- Charging contact on the back of a mobile robot. It backs onto a dock whose sprung pins press on two of these.
- Pins: 60 mm apart, 125 mm above the floor. The robot may park several millimetres off to any side.
- Current: 3 A at 24 V, for hours.
- It sits in a plastic wall, 3 mm thick, with a 6.6 mm hole. Inside, an M6 washer (1.6 mm) and nut (5.2 mm) hold it, and a lead is connected.
- The pins wipe across it several times a day, and people's clothes brush past.
- 200 a year.

Parking error sets the head: its flat face is 17 mm across, so a pin may land about 8 mm off centre and still touch. The head is 20 mm wide at the wall and only 3.5 mm high, with a sloping edge that neither pin nor clothing catches on. Between the two heads 40 mm stays free.

Head and stud are turned in one piece from C360 brass, which cuts freely and conducts well. 5 µm of nickel keeps the face from tarnishing.

The M6 stud is 18 mm long. Wall, washer and nut take 9.8 mm, which leaves 8.2 mm of thread. The lead takes 6.2 mm of that: its ring terminal (about 1 mm) is clamped against the first nut by a second one (5.2 mm), metal on metal. Under the first nut it would be clamped through the plastic wall, which creeps, and a loose joint gets hot at 3 A. The last 2 mm are to spare; a 14 mm stud would be 2 mm too short for the second nut. The brief lists only the first nut, so one more M6 nut for each contact is asked of the assembly's designer. The smallest section is the 4.7 mm undercut behind the head: 3 A through 17 mm² is under 0.2 A/mm², so heat in the brass itself is no concern. The undercut lets the thread run out cleanly, and the head lies flat on the wall.

The part in CadQuery (millimetres):

```python
"""Dock contact. z = 0 is the wall's outer face; +z points out of the robot."""

import cadquery as cq

DOCK_D = 6
DOCK_STUD = 18  # wall 3, washer 1.6, nut 5.2, ring terminal 1, second nut 5.2, and 2 to spare

# (diameter, z) from the lower end up
outside = [
    (DOCK_D - 1.4, -DOCK_STUD),
    (DOCK_D, 0.7 - DOCK_STUD),
    (DOCK_D, -2),
    (4.7, -2),
    (4.7, 0),
    (20, 0),
    (20, 2),
    (17, 3.5),
]
half_section = [(0, outside[0][1])] + [(d / 2, z) for d, z in outside] + [(0, outside[-1][1])]

result = (
    cq.Workplane("XZ")
    .polyline(half_section)
    .close()
    .revolve(360, (0, 0, 0), (0, 1, 0))
)
```
